- Turns with a pair of plastic wheel discs in a sealed hub; the same part serves road wheels and track idlers.
- Datum: the hub's middle; everything is symmetrical.
- Two 20 x 42 x 12 mm bearings, with their inner faces 3.4 mm from the middle.
- Seal sleeves of 20 mm bore lie outside the bearings, up to 23 mm.
- The discs, bored 19.92 mm, fill 23 to 37 mm. An end cap with an M8 screw clamps each.
- The hub must be pumped full of grease after assembly, with no fitting on the hub itself.
- Worst load: 6.7 kN over both discs on an idler when a track jams, centred 34 mm out.
- 30 m of salt water. 1000 a year.

Each disc carries 3.35 kN, 24.6 mm outside its bearing's centre, which bends the axle by 82 N m. A 20 mm shaft with a 6.8 mm bore sees 106 MPa, about half the yield of 304. Stainless bar also needs no coating under the bearings.

The grease decides the inside. A 6.8 mm hole runs right through, and it is also the core size for the M8 threads at both ends. A 4 mm cross hole leads from it into the hub between the bearings, and the end screws then close the way.

That cross hole sits in a 25 mm collar, 6.8 mm wide, where the bending stress is about half. The collar also spaces the bearings.

The axle is 73.4 mm long and stops 0.3 mm inside each disc's face, so the caps clamp the discs and not the shaft. It is turned in two chuckings.

The part in build123d (millimetres):

```python
"""Wheel axle. The hub is pumped full of grease through it, so that depth finds no air to squeeze; the caps' screws shut the way."""

from build123d import *

LOW = (Align.CENTER, Align.CENTER, Align.MIN)
PITCHES = {3: 0.5, 4: 0.7, 5: 0.8, 6: 1, 8: 1.25, 10: 1.5, 12: 1.75, 16: 2}
WHEEL_WEB = 37
HUB_SEAT = 3.4


def outline(points):
    """A sketch through corners (x, y), or (x, y, radius) where one is rounded."""
    corners = [p[:2] for p in points]
    if sum(a[0] * b[1] - a[1] * b[0] for a, b in zip(corners, corners[1:] + corners[:1])) < 0:
        corners.reverse()
    with BuildSketch() as sketch:
        Polygon(*corners, align=None)
        for x, y, radius in [p for p in points if len(p) == 3]:
            fillet(sketch.vertices().sort_by_distance((x, y, 0))[0], radius)
    return sketch.sketch


def half_section(start, outside, inside=(), edge=0.5):
    """The section of a turned piece: steps (diameter, end) from start along z, with its outer corners chamfered."""
    def chain(steps):
        return [p for (d, end), begin in zip(steps, [start] + [s[1] for s in steps]) for p in ((d / 2, begin), (d / 2, end))]
    corners = [Vector(p) for p in chain(outside) + chain(inside or [(0, outside[-1][1])])[::-1]]
    points = []
    for before, here, after in zip(corners[-1:] + corners, corners, corners[1:] + corners[:1]):
        into, out = here - before, after - here
        if edge and here.X > 0 and into.cross(out).Z > 0 and min(into.length, out.length) > 2.2 * edge:
            points += [here - into.normalized() * edge, here + out.normalized() * edge]
        else:
            points.append(here)
    return Plane.XZ * outline([(p.X, p.Y) for p in points])


def holes(plane, spots, d, depth):
    """Cuts holes into the face that the plane lies on."""
    with Locations(*[plane * Pos(x, y, -depth) for x, y in spots]):
        Cylinder(d / 2, depth, align=LOW, mode=Mode.SUBTRACT)


def tapped(plane, spots, d, depth):
    """Blind threads, each with its core hole two pitches deeper."""
    holes(plane, spots, d, depth)
    holes(plane, spots, round(d - PITCHES[d] + 0.01, 1), depth + 2 * PITCHES[d])


def top(z):
    return Plane.XY.offset(z)


def under(z):
    return Plane((0, 0, z), x_dir=(1, 0, 0), z_dir=(0, 0, -1))


end = WHEEL_WEB - 0.3
with BuildPart() as part:
    revolve(half_section(-end, [(20, -HUB_SEAT), (25, HUB_SEAT), (20, end)]))
    tapped(top(end), [(0, 0)], 8, 16)
    tapped(under(-end), [(0, 0)], 8, 16)
    holes(top(end), [(0, 0)], 6.8, 2 * end)
    holes(Plane.ZX.offset(13), [(0, 0)], 4, 26)

result = part.part
```
